Two straps hold the battery down on its slide-out tray in a mobile robot. Please design the strap; 120 a year.

Take the middle of the tray's top face, under the strap, as datum. The battery is 170 wide across the strap, 110 high, and weighs 5.2 kg. A foam pad, 24 wide, 150 long and 5 thick, lies on top of it and should be squeezed to 3.5. M4 studs stand 8.5 high on the tray, 99 to each side.

The tray slides out between pillars whose faces are 115 from the middle, and under a deck that leaves 130 of height. Dropping off a door sill can throw the battery up with twice its weight, about 50 N for each strap. A technician must get the battery out with one spanner.

Studs on both sides and a tall battery between them call for a hat shape. A strip of 1.5 mm DC01 steel, 24 wide like the pad, is laser cut, bent four times and zinc plated.

Inside it is 171 wide, so the battery has 0.5 at each side, and 113.5 high: 110 for the battery and 3.5 for the squeezed pad. The height thus sets the squeeze, and the nuts can be tightened fully onto the tray. The feet end 108 from the middle, 7 short of the pillars, each with a 4.5 mm hole at 99. The top lies at 115, under the deck's limit.

Even as a simple beam, the top sees 50 × 171 / 8 = 1,070 N mm from the battery. Over a section modulus of 24 × 1.5² / 6 = 9 mm³ that is 119 MPa, and the stiff corners lower it. Two nuts release each strap.

The part in FreeCAD (millimetres):

```python
"""Battery strap."""

import FreeCAD as App
import Part
from FreeCAD import Vector

CLEAR = {3: 3.4, 4: 4.5, 5: 5.5, 6: 6.6, 8: 9, 10: 11}
SIDES = (-1, 1)  # right, left
BATTERY = (190, 170, 110)
TRAY_T = 1.5
PAD_GAP = 3.5
STRAP_SCREW_Y = 99


def drill(shape, places, d, depth):
    """A hole down from each place."""
    holes = [Part.makeCylinder(d / 2, depth, place, Vector(0, 0, -1)) for place in places]
    return shape.cut(holes)


def bend_edges(shape, corners):
    """The edges along x at these (y, z) corners, on both sides."""
    edges = []
    for e in shape.Edges:
        c = e.CenterOfMass
        if abs(c.x) < 1e-3 and any(abs(abs(c.y) - y) < 1e-3 and abs(c.z - z) < 1e-3 for y, z in corners):
            edges.append(e)
    return edges


def hat(half, height, foot, t, width):
    """A bent sheet with a hat section: half its clear width, its clear height, and how far its feet reach.

    The inside radius is one thickness.
    """
    right = [(-foot, t), (-foot, 0), (-half, 0), (-half, height)]
    left = [(half, height), (half, 0), (foot, 0), (foot, t)]
    top = [(half + t, t), (half + t, height + t), (-half - t, height + t), (-half - t, t)]
    points = [Vector(-width / 2, y, z) for y, z in right + left + top]
    section = Part.Face(Part.makePolygon(points + points[:1]))
    sheet = section.extrude(Vector(width, 0, 0))
    sheet = sheet.makeFillet(2 * t, bend_edges(sheet, [(half, 0), (half + t, height + t)]))
    return sheet.makeFillet(t, bend_edges(sheet, [(half + t, t), (half, height)]))


def make_battery_strap():
    strap = hat(BATTERY[1] / 2 + 0.5, BATTERY[2] + PAD_GAP, STRAP_SCREW_Y + 9, TRAY_T, 24)
    places = [Vector(0, side * STRAP_SCREW_Y, TRAY_T) for side in SIDES]
    return drill(strap, places, CLEAR[4], TRAY_T)


result = make_battery_strap()
Part.show(result)
```
